To find its upper reference point, a router's vertical slide is sensed by an inductive switch with an M12 x 1 barrel, 45 mm long, that needs a holder on the flat top plate of the carriage. At the reference point the slide plate's top edge stands 14 mm above that surface, and the plate's rear face passes 32.5 mm in front of the holder's centre line, where the switch must keep an adjustable gap of 1.5 mm. A cover leaves 40 mm of height, and its wall stands 31 mm to one side of the centre; there is vibration but no load, and one holder goes into each of 200 machines a year.

The switch has to point forward at exactly the height where the slide's edge arrives. Its M12 x 1 hole therefore lies 14 mm above the base and runs straight through the block. The barrel's own thread sets the gap, and a nut behind locks it, so no slots are needed.

A bent bracket would be lighter, but it could swing in the vibration and shift the reference. I use a solid piece of 6061 bar, sawn to 40 x 16 x 26 mm. The 16 mm depth gives the barrel sixteen turns of thread.

Two 5.5 mm holes pass down through the full height, 14 mm to either side of the barrel. They leave about 5 mm of metal beside its thread. With M5 screw heads on top, the block stands 31 mm high, under the 40 mm limit.

The model, in CadQuery:

```python
"""Switch block."""

import cadquery as cq


def both(size, middle=0):
    return (middle - size, middle + size)


CLEAR = {3: 3.4, 4: 4.5, 5: 5.5, 6: 6.6, 8: 9, 10: 11}  # ISO 273, medium
SWITCH_M = 12
Z_RANGE = (-50, 250)
BEAM_H = 200
CARRIAGE_Z = (-BEAM_H / 2, 393)
TOP_T = 12
SWITCH_BLOCK = (40, 16, 26)
SWITCH_BLOCK_BOLTS = both(14)
SLIDE_Z = 55
Z_PLATE_Z = (-181, 114)
Z_SWITCH_UP = SLIDE_Z + Z_PLATE_Z[1] + Z_RANGE[1] - CARRIAGE_Z[1] - TOP_T  # the Z plate's top edge trips it


w, l, h = SWITCH_BLOCK
result = (
    cq.Workplane("XY")
    .box(w, l, h, centered=(True, True, False))
    .faces("<Y")
    .workplane(origin=(0, 0, Z_SWITCH_UP))
    .hole(SWITCH_M)
    .faces(">Z")
    .workplane(origin=(0, 0, 0))
    .pushPoints([(x, 0) for x in SWITCH_BLOCK_BOLTS])
    .hole(CLEAR[5])
)
```
